- Runs in a honed 63 mm cylinder bore and pulls on a 32 mm rod, to balance a robot arm.
- Datum: the rod's shoulder, which the piston's face meets. From there the rod's M22x1.5 end reaches 23 mm into the piston.
- With the rod fully in, the cylinder's end face lies 41 mm from the datum.
- Oil on the rod's side only: 120 bar in service, 210 bar at most. The other side is dry and must stay so.
- Seal: polyurethane U-cup 53x63x7. Guides: split PTFE strips, 5.5 wide and 1.55 thick, for grooves 5.6 wide.
- Steel must not touch the bore.
- 3,000 a year.

All features are round and on one axis, so the piston is turned from S355 bar in one route. The pull at 210 bar is 21 x 2,313 mm² = 49 kN, which the M22 thread passes to the rod.

Oil could creep along that thread to the dry side. The hole is therefore blind: 26 mm of thread for the 23 mm rod end, with almost 4 mm of solid metal left behind the drill's tip.

At 38 mm long, the piston keeps 3 mm from the cylinder's end. Its body is 62.6 mm across, 0.2 mm clear of the bore all round, and only the guide strips and the seal touch.

There is one strip on each side of the seal, 24 mm apart, so the piston cannot tilt onto its edge. The seal's groove is 7.4 mm wide, which gives the U-cup a little room endwise.

CAD program (FreeCAD, mm):

```python
"""Piston. Its axis is Z. The datum, the rod's shoulder, is at z = 106, and the dry end at z = 68."""

import FreeCAD as App
import Part
from FreeCAD import Vector

Z = Vector(0, 0, 1)
PLAY = 0.06
PITCH = {3: 0.5, 4: 0.7, 5: 0.8, 6: 1, 8: 1.25, 10: 1.5, 12: 1.75, 16: 2, 20: 2.5, 22: 1.5, 24: 3}  # M22 is the fine thread of the piston rod
BARREL_BORE = 63
STUD = (22, 23)
PISTON = (68, 106)
PISTON_SEAL, PISTON_SEAL_AT, GUIDE_RING, GUIDE_RINGS_AT = (53, 63, 7), 83, (1.55, 5.6), (72, 96)


def rod(d, start, end):
    return Part.makeCylinder(d / 2, end - start, Z * start)


def drill(top, d, depth, pitch):
    """The cutter of a tapped hole that goes down from z = top."""
    r = d / 2
    core = r - pitch / 2
    drilled_depth = depth + 3 * pitch
    profile = [(0, 0), (r, 0), (r, depth), (core, depth), (core, drilled_depth), (0, drilled_depth + 0.36 * core)]
    points = [Vector(u, 0, top - v) for u, v in profile]
    face = Part.Face(Part.makePolygon(points + points[:1]))
    return face.revolve(Vector(0, 0, 0), Z, 360)


def ring(bore, d, start, end):
    return rod(d, start, end).cut(rod(bore, start, end))


PISTON_D = BARREL_BORE - 0.4
PISTON_GROOVES = [(PISTON_SEAL[0], PISTON_SEAL_AT - 0.2, PISTON_SEAL_AT + PISTON_SEAL[2] + 0.2), *((BARREL_BORE - PLAY - 2 * GUIDE_RING[0], z, z + GUIDE_RING[1]) for z in GUIDE_RINGS_AT)]
PISTON_HOLE = (PISTON[1], STUD[0], STUD[1] + 3, PITCH[STUD[0]])  # Blind, so that no oil passes along the thread

part = rod(PISTON_D, *PISTON)
part = part.cut(drill(*PISTON_HOLE))
for floor, start, end in PISTON_GROOVES:
    part = part.cut(ring(floor, BARREL_BORE, start, end))

result = part
Part.show(result)
```
